- Passes heat from the condenser tubes of a bench refrigeration unit to room air drawn through by a fan. The heat is the compressor's 650 W plus what the cold end takes in.
- Datum: the tube row's plane and its mid-height.
- Tubes: eight level copper legs, one above another at 30 mm pitch. They slide in at 8 mm outside and are then expanded to 8.25 mm.
- Air: an estimated 350 m³/h, crossing the tubes at right angles. It enters by a field of slots 192 mm wide and 230 mm high, in a rear panel 25 mm behind the datum.
- A flat plate closes each end of the pack.
- Room: 243 mm high, 25 mm behind and 41 mm in front of the datum.
- Indoor dust; brushed from the rear every few months.
- 120 a year.

Air takes up heat poorly, so the tubes need far more surface than their own. I use 80 pressed fins of 0.2 mm aluminium 3003, which conducts well and is soft enough to form collars.

- **Area:** each fin is 44 × 240 mm. Both sides of all 80 give about 1.6 m², so 650 W is only some 400 W/m².
- **Face:** the pack is 198 mm long and 240 mm high and covers the whole slot field. Air meets it at 0.097 / (0.198 × 0.24) = 2 m/s.
- **Pitch:** 2.5 mm leaves gaps of 2.3 mm. The collars round the holes bear on the next fin, so they set this spacing without separate spacers.
- **Holes:** 8.15 mm. The 8 mm tubes slide through with 0.15 mm to spare; expanded to 8.25 mm, they press into every collar. That contact carries the heat, with no solder.
- **Depth:** 44 mm, centred on the tubes. It stops 3 mm from the rear panel and leaves 19 mm in front, where the air can spread towards the fan.

The model, in build123d:

```python
"""Fin pack, drawn standing on one end: z runs along the tubes from that end, y is up from mid-height, x is rearward from the tubes' plane."""

from build123d import *

UP = (Align.CENTER, Align.CENTER, Align.MIN)
FIN_T, FIN_PITCH, FINS, FIN_W, TUBE_PITCH, TUBES = 0.2, 2.5, 80, 44, 30, 8
FIN_HOLE = 8.15
PACK_L, PACK_H = (FINS - 1) * FIN_PITCH + FIN_T, TUBES * TUBE_PITCH
TUBE_Z = [(i - (TUBES - 1) / 2) * TUBE_PITCH for i in range(TUBES)]

with BuildPart() as pack:
    with Locations(*[(0, 0, i * FIN_PITCH) for i in range(FINS)]):
        Box(FIN_W, PACK_H, FIN_T, align=UP)
    with Locations(*[(0, z) for z in TUBE_Z]):
        Cylinder(FIN_HOLE / 2 + FIN_T, PACK_L, align=UP)
        Cylinder(FIN_HOLE / 2, PACK_L, align=UP, mode=Mode.SUBTRACT)

result = pack.part
```
